Design the washable cloth for a robot's spinning mop; two work side by side, which makes 400,000 a year before spares. It clings to a ring of hook tape, 81 mm inside and 122 mm outside, whose face is 5 mm above the floor at work. Water drips on to it 35.8 to 38.3 mm from the axis. The neighbouring cloth's axis comes as close as 133.5 mm, and the two turn in opposite directions at 170 rpm without being allowed to rub. The cloth should wipe as wide a strip as that permits, under 2.9 N of spring force, and survive repeated washing in detergent.

A flat disc of looped fabric, 5 mm thick, fills the space under the tape. A steel-rule die cuts it in one stroke, outline and hole together.

The diameter comes from the neighbour: 131 mm leaves 2.5 mm between the two cloths. It also stands 4.5 mm beyond the tape all round, so the wiping edge is soft. That edge is cut in 60 shallow scallops, 1.6 mm deep, as a fringe.

A 32 mm hole leaves out the middle. At its rim the cloth moves at only 0.28 m/s, against 1.2 m/s at the outside, and the ring behind wipes the same floor as the robot moves on. The hole stays well inside the radius where water lands, so every drop still falls on fabric. Washing life has to be tested.

The part in FreeCAD (millimetres):

```python
"""Mop pad."""

import math
import FreeCAD as App
import Part
from FreeCAD import Vector


def polar(r, angle):
    return Vector(r * math.cos(math.radians(angle)), r * math.sin(math.radians(angle)), 0)


PAD_D = 131
PAD_T = 5

PAD_LOOPS, PAD_HOLE = 60, 32


def pad_edge():
    """The fringe of loops round a pad."""
    return [polar(PAD_D / 2 - 1.6 * (k % 2), 180 * k / PAD_LOOPS) for k in range(2 * PAD_LOOPS)]


def make_pad():
    edge = pad_edge()
    loops = [Part.Arc(edge[k - 1], edge[k], edge[k + 1]).toShape() for k in range(0, len(edge), 2)]
    pad = Part.Face(Part.Wire(loops)).extrude(Vector(0, 0, PAD_T))
    return pad.cut(Part.makeCylinder(PAD_HOLE / 2, PAD_T))


result = make_pad()
Part.show(result)
```
